- Covers the infrared obstacle sensor on top of a toy quadcopter.
- The receiver sees echoes from hands and walls. Light that reaches it from the lamps inside the head would blind it.
- Datum: the head's upright axis, z from the floor.
- Base: 31.6 mm square, walls 0.75 mm, rim at z 69.
- Sensor board: top face z 65.6, to be held down. Tapping screws, 1.4 mm across and 7 mm long, come up from z 63 at (9.8, 9.8) and (−9.8, −9.8).
- Receiver: on the axis, 5 mm across with a 5.8 mm collar at z 70 to 71; its dome ends at z 77.6 and must see out.
- Four lamps in 3.5 mm sleeves point outward at z 69, one to each side. Their legs stand 8.7 mm from the axis.
- The craft sometimes lands on this face.
- 100,000 a year.

Stray light is the real problem here, so the lid does more than cover. A tube with a 6.4 mm bore hangs from its ceiling down to the board and shuts the receiver off from the lamps. It clears the receiver's collar by about 0.25 mm and stays well inside the lamps' legs.

The lid is injection moulded in PP, 31.6 mm square and 7 mm high without its bumps, with 0.75 mm walls. The PP must be coloured with carbon black: this thin, plain PP lets infrared through, and so do many dark dyes. The dome stands 1.6 mm proud through a 5.6 mm eye with a countersunk rim, so echoes can reach it from the sides. The collar is wider than the eye, so the receiver can't be pulled out. With a plain top, though, a landing flat on this face would strike the dome first, 1.6 mm above the lid, and drive the receiver down on its thin legs. So the lid has four rounded bumps on top, 3 mm across and 2.5 mm high, at (±12, ±12). They stand 0.9 mm higher than the dome and leave all four sides open to the echoes. They are hollow from below, because solid ones would be four times as thick as the wall and leave sink marks.

Two 3.1 mm bosses reach down to the board. The screws from below pull them onto it, so one pair of screws closes the head and clamps the board.

The upper halves of the four 3.6 mm windows lie in the rim and need no side slides. Four small ribs reach 1.2 mm into the base and keep the two walls in line.

The model, in FreeCAD:

```python
"""Head lid."""

import math
import FreeCAD as App
import Part
from FreeCAD import Vector

THIN_WALL = 0.75
INSIDE_R = 0.3
DRAFT = 1
PILOT_D = 1.1
BOSS_D = 3.1
HEAD_W = 31.6
HEAD_R = 3.6
HEAD_SEAM = 69
HEAD_TOP = 76
WINDOW_D, EYE_D = 3.6, 5.6
BUMPS, BUMP_D, BUMP_H = [(x, y) for x in (12, -12) for y in (12, -12)], 3, 2.5  # higher than the receiver's dome, which stands 1.6 out of the lid
LIGHT_WALL_BORE = 6.4
HEAD_SCREWS = [(9.8, 9.8), (-9.8, -9.8)]
SENSOR_T = 0.6
SENSOR_Z = 65
Z_AXIS = Vector(0, 0, 1)


def lean(height, draft=DRAFT):
    return abs(height) * math.tan(math.radians(draft))


def rounded_rectangle(w, l, r, z, at=(0, 0)):
    x, y = w / 2 - r, l / 2 - r
    corners = [(x, y), (-x, y), (-x, -y), (x, -y)]
    arcs = [Part.makeCircle(r, Vector(at[0] + cx, at[1] + cy, z), Z_AXIS, 90 * i, 90 * i + 90) for i, (cx, cy) in enumerate(corners)]
    edges = []
    for arc, following in zip(arcs, arcs[1:] + arcs[:1]):
        start = arc.valueAt(arc.LastParameter)
        end = following.valueAt(following.FirstParameter)
        edges += [arc, Part.makeLine(start, end)]
    return Part.Wire(edges)


def slab(w, l, r, z0, z1, at=(0, 0), draft=DRAFT):
    """A rounded block, w x l at z0, that narrows by its draft toward z1."""
    inset = lean(z1 - z0, draft)
    return Part.makeLoft([
        rounded_rectangle(w, l, r, z0, at),
        rounded_rectangle(w - 2 * inset, l - 2 * inset, max(r - inset, 0.1), z1, at),
    ], True, True)


def fillet_at(shape, z, radius):
    """Round all the edges that lie at height z."""
    return shape.makeFillet(radius, [e for e in shape.Edges if abs(e.CenterOfMass.z - z) < 1e-3])


def pocket(w, l, r, z0, z1, at=(0, 0), draft=DRAFT):
    """A slab that is rounded at z1, to hollow a moulding."""
    return fillet_at(slab(w, l, r, z0, z1, at, draft), z1, INSIDE_R)


def peg(d, z0, z1, at=(0, 0), draft=DRAFT):
    """A round post, d across at z0, that narrows by its draft toward z1."""
    direction = Vector(0, 0, 1 if z1 > z0 else -1)
    return Part.makeCone(d / 2, d / 2 - lean(z1 - z0, draft), abs(z1 - z0), Vector(*at, z0), direction)


def head_windows():
    window = Part.makeCylinder(WINDOW_D / 2, 3)
    window.Placement = App.Placement(Vector(HEAD_W / 2 - 2, 0, HEAD_SEAM), App.Rotation(Vector(0, 1, 0), 90))
    return [window.rotated(Vector(), Z_AXIS, turn) for turn in range(0, 360, 90)]


ceiling, inner, board = HEAD_TOP - THIN_WALL, HEAD_W / 2 - THIN_WALL, SENSOR_Z + SENSOR_T
lid = slab(HEAD_W, HEAD_W, HEAD_R, HEAD_SEAM, HEAD_TOP)
lid = fillet_at(lid, HEAD_TOP, 1.1)
# Bumps that take a landing in the dome's place, hollow to keep an even wall
lid = lid.fuse([peg(BUMP_D, HEAD_TOP, HEAD_TOP + BUMP_H, at) for at in BUMPS])
lid = fillet_at(lid, HEAD_TOP + BUMP_H, THIN_WALL)
lid = lid.cut(pocket(2 * inner, 2 * inner, HEAD_R - THIN_WALL, HEAD_SEAM, ceiling))
lid = lid.cut([peg(BUMP_D - 2 * THIN_WALL, ceiling, ceiling + BUMP_H, at) for at in BUMPS])
lid = lid.cut(head_windows())
# The light wall stands on the board and shuts the receiver off from the lamps
lid = lid.fuse(peg(LIGHT_WALL_BORE + 2 * THIN_WALL + 0.1, ceiling, board, draft=0.5))
lid = lid.cut(peg(LIGHT_WALL_BORE, board, ceiling, draft=0.5))
sink_r = EYE_D / 2 + 0.5
lid = lid.cut(Part.makeCylinder(EYE_D / 2, 2, Vector(0, 0, HEAD_TOP), Vector(0, 0, -1)))
lid = lid.cut(Part.makeCone(sink_r, 0, sink_r / math.tan(math.radians(110 / 2)), Vector(0, 0, HEAD_TOP), Vector(0, 0, -1)))
# Bosses that clamp the board, and ribs that reach into the base
for at in HEAD_SCREWS:
    lid = lid.fuse(peg(BOSS_D, ceiling, board, at, 0.55))
    lid = lid.cut(peg(PILOT_D + 0.05, board, ceiling, at, 0.55))
for turn in range(0, 360, 90):
    lid = lid.fuse(slab(1.8, THIN_WALL + 0.3, 0.2, ceiling, HEAD_SEAM, (inner - 0.65, 6), 0.5).rotated(Vector(), Z_AXIS, turn))
    lid = lid.fuse(slab(1.3, THIN_WALL + 0.1, 0.2, HEAD_SEAM, HEAD_SEAM - 1.2, (inner - 0.8, 6), 3).rotated(Vector(), Z_AXIS, turn))

result = lid.removeSplitter()
Part.show(result)
```
